The right-hand pole of a 500 A main breaker needs a conductor up to its busbar, which is neither in line with the pole nor in its plane. All sizes are from the pole's terminal screw, M10, on the terminal's front face.

The terminal sits in a pocket of the breaker's case, 32 mm wide, from 14 mm below the screw to the case's end 14 mm above it. To the left, the middle pole's conductor rises straight up, 45 mm away, behind an insulating barrier.

The joint is 35 mm to the right and centred 181.5 mm up, on the front of a level bar 50 mm high. That face is 40 mm further back than the terminal's. Two M8 bolts stand 12.5 mm above and below the joint's centre.

A voltmeter lead with an M4 ring is fitted from the front, about 50 mm up. A short circuit peaks at 52.5 kA. One per cabinet, 400 cabinets a year.

The conductor must move 35 mm sideways and 40 mm back. Bending thick copper sideways, across its width, is hard, so the sideways step is cut in the flat and only the set-back is bent.

The strip, 30 x 10 mm, leaves the pocket straight. Its step begins about 9 mm past the case and is complete 82 mm up. The first bend starts at about 101 mm, where the strip is straight again and lies square to the brake. Two 45° bends then take it back, and the second ends 1 mm below the busbar, so the joint lies flat.

500 A in 300 mm² is 1.7 A/mm². For the short circuit I take the 45 mm spacing all the way up, which is the worst case: 0.2 × 52.5² / 45 = 12.3 N/mm, and 12.3 × 169² / 8 / 1500 = 29 MPa.

The blank is cut from ETP copper plate. The two 9 mm joint holes are drilled after bending, to sit true to the bar. An M4 thread halfway along the step takes the voltmeter lead.

CAD program (OpenSCAD, mm):

```openscad
// Riser L3.

$fn = 96;

EPS = 0.01;

CLEAR_8 = 9;  // clearance holes, ISO 273
CLEAR_10 = 11;
BUS_PLATE_Y = 300;
PHASE = 80;
INSULATOR_H = 40;
BUS_W = 50;
BUS_T = 10;
BUS_Z = 2310;
BUS_PITCH = 75;
BUS_BACK = BUS_PLATE_Y - INSULATOR_H;
BUS_FRONT = BUS_BACK - BUS_T;
JOINT_BOLTS = [-12.5, 12.5];
MAIN_POLE = 45;  // 630 A frame
MAIN_Z = 1940;
MAIN_PAD = 113.5;  // terminal screws from the breaker's middle
MAIN_PLATE_Y = 250;
BAR_W = 30;  // risers and incoming bars
BAR_T = 10;
BAR_R = 12;
BAR_BACK = MAIN_PLATE_Y - INSULATOR_H;
SPREAD = [30, 75];  // from a terminal screw to the two corners of the spread
RISER_SET = 45;  // angle of the risers' two bends
BEND_STEPS = 24;  // facets in each bend

joint = BUS_Z - BUS_PITCH - MAIN_Z - MAIN_PAD;
m = BAR_T / 2;
offset = BUS_FRONT - BAR_BACK;
knee = joint - BUS_W / 2 - 8;
out = PHASE - MAIN_POLE;

function heading(a, b) = atan2(b[1] - a[1], b[0] - a[0]);
function normal(angle) = [-sin(angle), cos(angle)];

// The bend at p between headings a and b, on the left (side 1) or right (side -1) of the strip.
function bend(p, a, b, t, r, side) =
    let (
        turn = sign(b - a),
        mitre = (normal(a) + normal(b)) / (1 + cos(b - a)),
        centre = p + turn * (r + t / 2) * mitre,
        radius = r + t / 2 - turn * side * t / 2
    )
    [for (i = [0 : BEND_STEPS]) centre - turn * radius * normal(a + (b - a) * i / BEND_STEPS)];

// One edge of a folded strip, from the start of its middle line to the end.
function edge(line, t, r, side) =
    let (n = len(line) - 1)
    concat(
        [line[0] + side * t / 2 * normal(heading(line[0], line[1]))],
        [for (k = [1 : n - 1])
            each bend(line[k], heading(line[k - 1], line[k]), heading(line[k], line[k + 1]), t, r, side)],
        [line[n] + side * t / 2 * normal(heading(line[n - 1], line[n]))]
    );

// The section of a strip t thick, folded along its middle line with inside radius r.
module folded(line, t, r) {
    left = edge(line, t, r, 1);
    right = edge(line, t, r, -1);
    polygon(concat(right, [for (i = [len(left) - 1 : -1 : 0]) left[i]]));
}

// A cylinder along z.
module rod(d, z0, z1, at = [0, 0]) {
    translate([at[0], at[1], z0])
        cylinder(d = d, h = z1 - z0);
}

// A section in y and z, extruded along x.
module along_x(x0, x1) {
    translate([x0, 0, 0])
        rotate([90, 0, 90])
            linear_extrude(x1 - x0)
                children();
}

// A flat bar from the breaker's terminal screw along +y, stepping out from the poles' pitch to the phases'.
module spreader(length) {
    linear_extrude(BAR_T)
        folded([[0, -12.5], [0, SPREAD[0]], [out, SPREAD[1]], [out, length]], BAR_W, 5);
}

difference() {
    union() {
        spreader(SPREAD[1] + 8);
        along_x(out - BAR_W / 2, out + BAR_W / 2)
            folded([
                [SPREAD[1] + 8 - EPS, m],
                [knee - offset / tan(RISER_SET), m],
                [knee, m - offset],
                [joint + BUS_W / 2, m - offset]
            ], BAR_T, BAR_R);
    }
    rod(CLEAR_10, -EPS, BAR_T + EPS);
    for (y = JOINT_BOLTS)
        rod(CLEAR_8, -offset - EPS, BAR_T - offset + EPS, [out, joint + y]);
    rod(4, -EPS, BAR_T + EPS, [out / 2, (SPREAD[0] + SPREAD[1]) / 2]);  // the voltmeter's tap
}
```
